- Holds a wafer by charge, at 1,200 V (test 2,000 V), in a plasma etch chamber; 600 a year.
- Lies between two films of one outline: 0.05 mm below, 0.07 above. The upper one's 0.05 adhesive must bury it.
- Film outline, mm from centre: 194.6 across, flats 191.8 apart in y.
- Openings: 19.2 hole at centre; 4.2 strip to y 32.9; 6 mm holes at (±57.5, ±33.4).
- Channels 2 wide: radials every 45° to 90.5 (89 along y), each with two 30 mm arms from radius 67.3, 50° off it, blended R12.7. The +y radial starts at y 37.8 and jogs via (-3, 35) to (-3, 28.8).
- Film lead, 4 wide: from y 32.9 down on R1, 17.54 straight, out on R1 to a 19 mm tab at y 44.87, where a sprung contact presses.
- The maker can't etch metal.

One foil forms the electrode, lead and contact pad, so there is no joint to fail or to raise a bump under the wafer. It is rolled, annealed copper, 0.04 mm thick, which the 0.05 adhesive can still bury. Without etching, it is laser-cut flat on a carrier.

The edges follow the film's, set back 2 mm at the rim, where plasma wears the film, and 1.1 mm everywhere else. That leaves a ring at least 3.6 mm wide outside the channels, which joins all the sectors into one conductor. The lead's copper is 1.8 mm wide and the pad's 16.8 mm across.

In the R1 folds the film's middle lies at 1.08 mm radius and the copper's inner face at 1.05, a strain of 2.8%. Annealed foil takes that once, so each fold is made once and never straightened.

The model, in CadQuery:

```python
"""Electrode."""

from math import cos, pi, radians, sin
import cadquery as cq

THICKNESS = 20.3
LOWER_T = 0.05  # 0.025 of polyimide on a bond layer of 0.025
COPPER_T = 0.04
UPPER_T = 0.07  # over the copper: 0.025 of polyimide, and what stays there of its 0.05 of adhesive
FILM_T = LOWER_T + COPPER_T + UPPER_T
FILM_INSET = 0.7
FILM_PIN_D = 6
EDGE_SEAL, SEAL = 2, 1.1  # film beyond the copper at the rim, and at all other edges
FLANGE_D = 230
HEIGHT = THICKNESS - FILM_T
TOP_D, TOP_FLATS = 196, 193.2  # SEMI M1 200 mm wafer, notched only: it overhangs by 2, and its notch lies over a flat
PIN_PITCH = (115, 66.8)
SPOKES, GAS_R = 8, 71.2
CONTACT_ANGLE = 90
POCKET_DEPTH = 0.6  # faces the base's insulating connector, whose O-ring keeps helium and vacuum off the pad
SLOT_Y = 31.1
SLOT_W = 1.6
FOLD_R = 1  # the slot's mouths, over six times the film's thickness
CHANNEL_W = 2
SPOKE_END, SPOKE_END_AT_FLAT = 89.5, 88
FORK_ANGLE, FORK_R, FORK_ARM = 50, 12.7, 30
LEAD_W = 4
TAB_D = 19
SLIT = 0.1  # one knife parts lead and tab from the film round them
LANCE_W, HUB_D = LEAD_W + 2 * SLIT, TAB_D + 2 * SLIT  # the room that they leave
FOLD_Y = SLOT_Y + SLOT_W / 2 + FOLD_R
DROP = HEIGHT - POCKET_DEPTH - 2 * FOLD_R  # straight length of the lead in the slot
TAB_Y = 2 * FOLD_Y - DROP - pi * (FOLD_R + FILM_T / 2)  # where the film's centre lands after both folds
JOG_X, JOG_R = -(LEAD_W + CHANNEL_W) / 2, 2.5
JOG_START, JOG_TURN, JOG_END = 28.8, 35, 37.8
SPOKE_ANGLES = [360 / SPOKES * i for i in range(SPOKES)]


def polar(radius, angle):
    return radius * cos(radians(angle)), radius * sin(radians(angle))


def outline(inset):
    """The wafer face with its two flats, set back by inset."""
    flats = cq.Workplane().rect(FLANGE_D, TOP_FLATS - 2 * inset).extrude(COPPER_T)
    return cq.Workplane().circle(TOP_D / 2 - inset).extrude(COPPER_T).intersect(flats)


def channel(points, radius, grow):
    """A channel with round ends along a line with rounded corners."""
    way = cq.Wire.makePolygon([cq.Vector(x, y, 0) for x, y in points]).fillet(radius)
    edge = way.offset2D(CHANNEL_W / 2 + grow)[0]
    return cq.Workplane().add(edge).toPending().extrude(COPPER_T)


def channels(grow):
    """The helium channels and the room that the tab leaves, wider by grow at each edge."""
    width = CHANNEL_W + 2 * grow
    apex = GAS_R + FORK_R - FORK_R / sin(radians(FORK_ANGLE))
    along, aside = polar(FORK_ARM, FORK_ANGLE)
    fork = channel([(apex + along, -aside), (apex, 0), (apex + along, aside)], FORK_R, grow)
    jog = channel([(JOG_X, JOG_START), (JOG_X, JOG_TURN), (0, JOG_END)], JOG_R, grow)
    pattern = cq.Workplane().circle(HUB_D / 2 + grow).extrude(COPPER_T)
    for angle in SPOKE_ANGLES:
        start = JOG_END if angle == CONTACT_ANGLE else 0
        end = SPOKE_END_AT_FLAT if angle % 180 == CONTACT_ANGLE else SPOKE_END
        spoke = (
            cq.Workplane()
            .moveTo((start + end) / 2, 0)
            .slot2D(end - start + width, width)
            .extrude(COPPER_T)
        )
        pattern = pattern.union(spoke.rotate((0, 0, 0), (0, 0, 1), angle))
        pattern = pattern.union(fork.rotate((0, 0, 0), (0, 0, 1), angle))
    crossing = (
        cq.Workplane()
        .moveTo(JOG_X / 2, JOG_START)
        .slot2D(-JOG_X + width, width)
        .extrude(COPPER_T)
    )
    lance = (
        cq.Workplane()
        .rect(LANCE_W + 2 * grow, FOLD_Y, centered=(True, False))
        .extrude(COPPER_T)
    )
    slit_end = (
        cq.Workplane()
        .moveTo((LEAD_W + SLIT) / 2, FOLD_Y)
        .circle(SLIT / 2 + grow)
        .extrude(COPPER_T)
    )
    return pattern.union(jog).union(crossing).union(lance).union(slit_end)


def deck(rim, seal):
    """What lies on the wafer face, set back by rim at the outside and by seal at all other edges."""
    pins = (
        cq.Workplane()
        .rarray(*PIN_PITCH, 2, 2)
        .circle(FILM_PIN_D / 2 + seal)
        .extrude(COPPER_T)
    )
    return outline(FILM_INSET + rim).cut(channels(seal)).cut(pins)


def tab(seal):
    """What lies in the pocket, set back by seal."""
    lead = (
        cq.Workplane(origin=(0, FOLD_Y, 0))
        .rect(LEAD_W - 2 * seal, TAB_Y - FOLD_Y, centered=(True, False))
        .extrude(COPPER_T)
    )
    return cq.Workplane().moveTo(0, TAB_Y).circle(TAB_D / 2 - seal).extrude(COPPER_T).union(lead)


def folded_lead(seal):
    """The lead's two folds and its straight length in the slot, set back by seal."""
    inner = FOLD_R + LOWER_T
    outer = inner + COPPER_T
    upper_fold, lower_fold = -FOLD_R, -FOLD_R - DROP

    def at(fold, radius, angle):
        y, z = polar(radius, angle)
        return FOLD_Y + y, fold + z

    return (
        cq.Workplane("YZ")
        .moveTo(*at(upper_fold, outer, 90))
        .threePointArc(at(upper_fold, outer, 135), at(upper_fold, outer, 180))
        .lineTo(*at(lower_fold, outer, 180))
        .threePointArc(at(lower_fold, outer, 225), at(lower_fold, outer, 270))
        .lineTo(*at(lower_fold, inner, 270))
        .threePointArc(at(lower_fold, inner, 225), at(lower_fold, inner, 180))
        .lineTo(*at(upper_fold, inner, 180))
        .threePointArc(at(upper_fold, inner, 135), at(upper_fold, inner, 90))
        .close()
        .extrude(LEAD_W / 2 - seal, both=True)
    )


on_top = deck(EDGE_SEAL, SEAL).translate((0, 0, LOWER_T))
in_pocket = tab(SEAL).translate((0, 0, POCKET_DEPTH - HEIGHT - LOWER_T - COPPER_T))

result = in_pocket.union(folded_lead(SEAL)).union(on_top)
```
